Upper half of a greased worm gearbox. Zero: output axis, at the base's rim; x along the worm, z up.

- Gears, up to z 8.2: 38.4 across at (0, 0), 15.6 at (24.8, -2.8), 22.6 at (26, -22.4).
- Output shaft: 13 x 5 bearing from z 8.5, about 100 N radial.
- Other two gears: fixed 4 mm pins ending at z 12.3.
- Worm: 7.6 across, y -36, z 5, x 20 to 32, then a 3.9 neck. Its 3 x 7 bearing sits in the base from x 35.2 and must not come back toward the worm under 32 N.
- Base's inside: radius 20 and 15.8 about the first two gears, plus a box x 12 to 40.6, down to y -46.9.
- Base's motor wall: x 10 to 12.4, 24.4 wide about y -36, up to z 12.4.
- Base's holes for 2.9 x 9.5 screws: (-19, 15.9), (31.9, 16.5), (45.4, -40).

100,000 yearly.

Three shafts and a thrust bearing depend on this lid, so it is glass-filled nylon, which stays stiff under the 100 N at the output bearing. It is moulded with a straight pull and parted at the rim.

The 1.6 mm wall follows the base's outline, with its ceiling at z 12.7. A boss hangs down to hold the output bearing in a 12.92 seat, a light press. The seat goes up past the ceiling, so a 1 mm pad outside thickens its roof. Two more bosses take the gear pins in 3.96 bores, and their ends at z 8.5 stay 0.3 above the gears.

A fork reaches down between the worm and its bearing, with 0.1 play. Its 5.2 slot clears the neck and the inner ring, so it touches only the outer ring. The side wall and a rib brace it against the 32 N.

An opening clears the motor's wall by at least 0.2. Three lugs, 2.2 thick, take the screws.

The part in CadQuery (millimetres):

```python
"""Gearbox lid. Heights here are 38 more than in the brief: the rim is at z = 38."""

import math
import cadquery as cq

THIN = 1.6
DRAFT = 1
PRESS_FIT, SEAT_FIT = 0.04, 0.08  # interference of axles, and of bearings, in moulded seats; both are also captive
BOSS_D = 5.8
CLEAR_D = 3.2


def polar(r, angle, centre=(0, 0)):
    return centre[0] + r * math.cos(math.radians(angle)), centre[1] + r * math.sin(math.radians(angle))


ORIGIN = [(0, 0)]
WORM_M = 0.8
WORM_D = 6
WORM_L = 12
WORM_WHEEL_TEETH = 26
FIRST_M, FIRST_TEETH = 0.8, (14, 35)
SECOND_M, SECOND_TEETH = 1, (13, 37)
WORM_ANGLE = math.degrees(math.asin(WORM_M / WORM_D))  # the worm's lead angle and its wheel's helix
WORM_WHEEL_M = WORM_M / math.cos(math.radians(WORM_ANGLE))
WORM_PLAY = 0.1
MOTOR_X, MOTOR_Y, MOTOR_Z, WORM_X = 10, -36, 43, 20
MOTOR_WALL = 2.4
MOTOR_WALL_W = 24.4
MOTOR_RELIEF = 0.4  # the gearbox's drafted walls stand back from the motor's flat seat
WORM_BEARING_X = 35.2
THRUST_PLAY = 0.1
FORK_T = 2
FORK_GAP = 5.2
WORM_AXLE = (WORM_X + WORM_L / 2, MOTOR_Y + (WORM_D + WORM_WHEEL_M * WORM_WHEEL_TEETH) / 2 + WORM_PLAY)
FIRST_SPAN, SECOND_SPAN, AXLE_SPAN = FIRST_M * sum(FIRST_TEETH) / 2, SECOND_M * sum(SECOND_TEETH) / 2, math.hypot(*WORM_AXLE)
MIDDLE_AXLE = polar(SECOND_SPAN, math.degrees(math.atan2(*WORM_AXLE[::-1]) + math.acos((SECOND_SPAN**2 + AXLE_SPAN**2 - FIRST_SPAN**2) / (2 * SECOND_SPAN * AXLE_SPAN))))
AXLES = [WORM_AXLE, MIDDLE_AXLE]
AXLE_D = 4
BOX_SPLIT = 38
BOX_CEILING = 50.7
BOX_R = 20
BOX_MIDDLE_R = 15.8
LUG_T = 2.2
BOX_SIDE, BOX_END, LUG_REACH, LUG_WAYS = MOTOR_Y - 10.9, MIDDLE_AXLE[0] + BOX_MIDDLE_R, 4.8, (140, 70, 0)
BOX_LUGS = [polar(r + LUG_REACH, way, centre) for way, (r, centre) in zip(LUG_WAYS, ((BOX_R, (0, 0)), (BOX_MIDDLE_R, MIDDLE_AXLE), (0, (BOX_END, -40))))]
UPPER_BEARING = (6, 13, 46.5)
BEARING_W = 5


def cone(x, y, d, z0, z1, draft=DRAFT):
    """A round boss or core pin, d across at z0, that narrows toward z1."""
    foot, way, h = cq.Vector(x, y, z0), cq.Vector(0, 0, z1 - z0), abs(z1 - z0)
    if draft:
        return cq.Solid.makeCone(d / 2, d / 2 - h * math.tan(math.radians(draft)), h, foot, way)
    return cq.Solid.makeCylinder(d / 2, h, foot, way)


def posts(places, d, z0, z1, draft=DRAFT):
    return cq.Workplane("XY").newObject([cone(x, y, d, z0, z1, draft) for x, y in places])


def holes(places, d, z0, z1, draft=0):
    return posts(places, d, z0, z1, draft)


def lead_in(places, d, z, way):
    """A 0.3 chamfer at the mouth of holes that run from z up (1) or down (-1)."""
    return holes(places, d + 0.6, z, z + 0.3 * way, 45)


def block(x0, x1, y0, y1, z0, z1, draft=DRAFT):
    """A rectangular prism from z0 to z1; it narrows toward z1."""
    return (
        cq.Workplane("XY", origin=((x0 + x1) / 2, (y0 + y1) / 2, z0))
        .rect(x1 - x0, y1 - y0)
        .extrude(z1 - z0, taper=draft)
    )


WORM_TOP_R = WORM_D / 2 + WORM_M


def gearbox_room(z0, z1, grow=0):
    """The room round the gears."""
    x0, x1, y0 = MOTOR_X + MOTOR_RELIEF + THIN - grow, BOX_END + grow, BOX_SIDE - grow
    r, corner = BOX_MIDDLE_R + grow, 3 + grow
    x, y = MIDDLE_AXLE
    middle = (
        cq.Workplane("XY", origin=(0, 0, z0))
        .moveTo(x0, y0)
        .lineTo(x1 - corner, y0)
        .threePointArc(polar(corner, -45, (x1 - corner, y0 + corner)), (x1, y0 + corner))
        .lineTo(x1, y)
        .threePointArc(polar(r, 60, MIDDLE_AXLE), (x0, y + math.sqrt(r**2 - (x - x0) ** 2)))
        .close()
        .extrude(z1 - z0, taper=0.7)
    )
    return middle.union(posts(ORIGIN, 2 * (BOX_R + grow), z0, z1, 0.7))


def worm_gap(x0, x1, way):
    """A round-ended slot that clears the worm's neck and the bearing's inner ring, open upward (1) or downward (-1)."""
    r, reach = FORK_GAP / 2, 12 * way
    return (
        cq.Workplane("YZ", origin=(x0, MOTOR_Y, MOTOR_Z))
        .moveTo(-r, 0)
        .threePointArc((0, -r * way), (r, 0))
        .lineTo(r + 0.2, reach)
        .lineTo(-r - 0.2, reach)
        .close()
        .extrude(x1 - x0)
    )


def motor_gap(grow=0.4):
    """The lid's opening for the motor's wall."""
    return block(
        MOTOR_X - grow, MOTOR_X + MOTOR_WALL + grow,
        MOTOR_Y - MOTOR_WALL_W / 2 - grow, MOTOR_Y + MOTOR_WALL_W / 2 + grow,
        BOX_SPLIT, BOX_CEILING, 0.7,
    )


seat, seat_z = UPPER_BEARING[1] - SEAT_FIT, UPPER_BEARING[2]
top, face = BOX_CEILING + THIN, WORM_BEARING_X - THRUST_PLAY
# A fork, braced by the side wall and a rib, keeps the worm's bearing in its seat
fork = (
    block(face - FORK_T, face + 0.05, BOX_SIDE - 0.5, MOTOR_Y + FORK_GAP / 2 + 1.5, BOX_CEILING, MOTOR_Z - FORK_GAP / 2, 0.6)
    .cut(worm_gap(face - FORK_T - 1, face + 1, -1))
    .union(block(face - 9, face - 1, MOTOR_Y - 0.7, MOTOR_Y + 0.7, BOX_CEILING, MOTOR_Z + WORM_TOP_R + 0.7))
)

lid = gearbox_room(BOX_SPLIT, top, THIN)
for p, way in zip(BOX_LUGS, LUG_WAYS):
    x, y = polar(-1.5, way, p)
    lug = cq.Workplane("XY", origin=(x, y, BOX_SPLIT)).slot2D(3 + BOSS_D + 0.6, BOSS_D + 0.6, way).extrude(LUG_T)
    lid = lid.union(lug)
lid = (
    lid.cut(gearbox_room(BOX_SPLIT, BOX_CEILING))
    .cut(motor_gap())
    .union(fork)
    .union(posts(ORIGIN, seat + 3.6, BOX_CEILING, seat_z))
    .union(posts(ORIGIN, seat + 3.6, top, top + 1, 0))
    .cut(holes(ORIGIN, seat, seat_z, seat_z + BEARING_W))
    .cut(lead_in(ORIGIN, seat, seat_z, 1))
    .cut(holes(ORIGIN, seat - 2.4, seat_z, seat_z + BEARING_W + 0.5))
    .union(posts(AXLES, AXLE_D + 3.6, BOX_CEILING, seat_z))
    .cut(holes(AXLES, AXLE_D - PRESS_FIT, seat_z, BOX_CEILING))
    .cut(lead_in(AXLES, AXLE_D - PRESS_FIT, seat_z, 1))
    .cut(holes(BOX_LUGS, CLEAR_D, BOX_SPLIT, BOX_SPLIT + LUG_T))
)

result = lid
```
